The operator's gloved hand pulls this part back to free a hydraulic plug, and a 19 to 23 N spring drives it forward to lock one; the yearly need is 20,000. Measured from its front end in the ready position, twelve 4 mm balls lie at 6 mm with their centres 14.25 mm from the axis, and must be pressed in to 13.2 mm and held there when it moves 3.5 mm forward, each pushing outward with up to 550 N. It slides on a body of 30 mm diameter that steps up to 34.4 mm at 23 mm, where the 33.7 mm spring bears and needs at least 11 mm of length; a 1 mm wire ring at 25 mm, reaching out to 35.7 mm but able to close to 34.5 mm, must stop it 3.5 mm forward and 1 mm back. A nut behind it can come as near as 34 mm, neighbours allow a 52 mm circle, and mud is usual.

Two inner diameters do the locking. A 32.8 mm recess gives the free balls 0.15 mm of room, then a 45-degree ramp cams them in to a 30.4 mm land. After the forward stroke the land spans 4.4 to 7.5 mm, with the balls at 6 mm. Since it is cylindrical there, their outward push has no component that opens the sleeve.

Balls dent soft steel, so I use 16MnCr5 turned from tube, case-hardened over the balls, with the bore ground and zinc plating outside. The wall over the land is at least 3.5 mm.

A 34.6 mm pocket from 11 mm holds the spring. Its groove, 5.5 mm long, equals the 1 mm wire plus both strokes, so one ring stops the sleeve both ways. The rear mouth flares to 36.8 mm and closes that ring as the sleeve is pushed on.

For gloves, two knurled bands of 38.8 mm stand above the 37.4 mm skirt.

CAD program (CadQuery, mm):

```python
"""Locking sleeve."""

import cadquery as cq
from math import pi, radians, sqrt, tan

FIT = 0.05
EDGE = 0.3
PLUG_D = 24.5
PLUG_ENTRY, PLUG_GROOVE = 16, 11.5
BALL_D = 4
LOCK_STROKE = 3.5
PULL_STROKE = 1
SLEEVE_L, SLEEVE_BORE, SKIRT_D = 32.5, 30.4, 37.4
RIM_D, RIM_L, RIM_R = 38, 6.5, 1.2
KNURL_D, KNURL_W, KNURL_STARTS, KNURL_FLANK = 38.8, 5.5, (9.2, 17.5), 0.7
KNURL_TEETH, KNURL_ROWS, KNURL_HELIX, KNURL_DEPTH = 88, 4, 30, 0.3  # DIN 82 RGE 1.2
RECESS_D, RECESS_Z = 32.8, 2.5  # room for the balls
POCKET_D, POCKET_Z, HEEL_L = 34.6, 11, 3.5  # spring pocket, and the land behind the stop groove
HEEL_MOUTH_D, HEEL_MOUTH_L = 36.8, 2  # this cone centres and closes the stop ring
STOP_WIRE = 1
STOP_RING_D = 34.7
BODY_AT = 1
FACE_SUNK = 0.5
FACE_AT = BODY_AT + FACE_SUNK
BALL_AT = FACE_AT + PLUG_ENTRY - PLUG_GROOVE
STOP_RING_AT = SLEEVE_L - HEEL_L - LOCK_STROKE - STOP_WIRE / 2
BALL_OUT_R = (PLUG_D + BALL_D) / 2
RAMP_TO = BALL_AT + BALL_D / sqrt(2) - (SLEEVE_BORE / 2 - BALL_OUT_R)  # the 45 degree ramp bears on the balls
RAMP_FROM = RAMP_TO - (RECESS_D - SLEEVE_BORE) / 2
STOP_GROOVE = (STOP_RING_D + STOP_WIRE, STOP_RING_AT - STOP_WIRE / 2 - PULL_STROKE, PULL_STROKE + STOP_WIRE + LOCK_STROKE)

SLEEVE_OUTSIDE = [
    (RIM_D, 0), (RIM_D, RIM_L), (SKIRT_D, RIM_L + (RIM_D - SKIRT_D) / 2),
    *[corner for z in KNURL_STARTS for corner in  # two diamond-knurled bands
      ((SKIRT_D, z - KNURL_FLANK), (KNURL_D, z), (KNURL_D, z + KNURL_W), (SKIRT_D, z + KNURL_W + KNURL_FLANK))],
    (SKIRT_D, SLEEVE_L)]
SLEEVE_LOCK = [
    (SLEEVE_BORE, 0), (SLEEVE_BORE, RECESS_Z), (RECESS_D, RECESS_Z), (RECESS_D, RAMP_FROM), (SLEEVE_BORE, RAMP_TO)]
SLEEVE_POCKET = [
    (SLEEVE_BORE, POCKET_Z), (POCKET_D, POCKET_Z), (POCKET_D, SLEEVE_L - HEEL_MOUTH_L), (HEEL_MOUTH_D, SLEEVE_L)]

root_d = KNURL_D - 2 * KNURL_DEPTH
across = pi * root_d / KNURL_TEETH / 2
along = across / tan(radians(KNURL_HELIX))
tooth = (  # one diamond of the knurl
    cq.Workplane("YZ", origin=(root_d / 2 - FIT, 0, 0))
    .polyline([(across, 0), (0, along), (-across, 0), (0, -along)])
    .close()
    .offset2D(-FIT / 2)
    .extrude(KNURL_DEPTH + FIT)
    .faces(">X")
    .edges()
    .chamfer(KNURL_DEPTH + FIT / 2)
    .solids()
    .val()
)
teeth = [
    tooth.moved(cq.Location(
        (0, 0, z + KNURL_W / 2 + (row - (KNURL_ROWS - 1) / 2) * along),
        (0, 0, 1),
        (2 * i + row) * 180 / KNURL_TEETH,
    ))
    for z in KNURL_STARTS
    for row in range(KNURL_ROWS)
    for i in range(KNURL_TEETH)
]

corners = SLEEVE_OUTSIDE + (SLEEVE_LOCK + SLEEVE_POCKET)[::-1]
sleeve = (
    cq.Workplane("XZ")
    .polyline([(d / 2, z) for d, z in corners])
    .close()
    .revolve(360, (0, 0, 0), (0, 1, 0))
)
sleeve = sleeve.faces("<Z").edges(cq.selectors.RadiusNthSelector(-1)).fillet(RIM_R)
sleeve = sleeve.faces("<Z").edges(cq.selectors.RadiusNthSelector(0)).chamfer(EDGE)
sleeve = (
    sleeve.edges("%CIRCLE")
    .filter(lambda e: abs(e.Center().z - POCKET_Z) < 0.01 and abs(e.radius() - POCKET_D / 2) < 0.01)
    .fillet(0.5)
)

groove_d, groove_z, groove_w = STOP_GROOVE
sleeve = sleeve.cut(cq.Workplane("XY", origin=(0, 0, groove_z)).circle(groove_d / 2).extrude(groove_w))

# the bands, down to the knurl's root
sleeve = sleeve.intersect(cq.Workplane("XY").circle(root_d / 2).extrude(SLEEVE_L))
sleeve = sleeve.union(cq.Compound.makeCompound(teeth))

result = sleeve
```
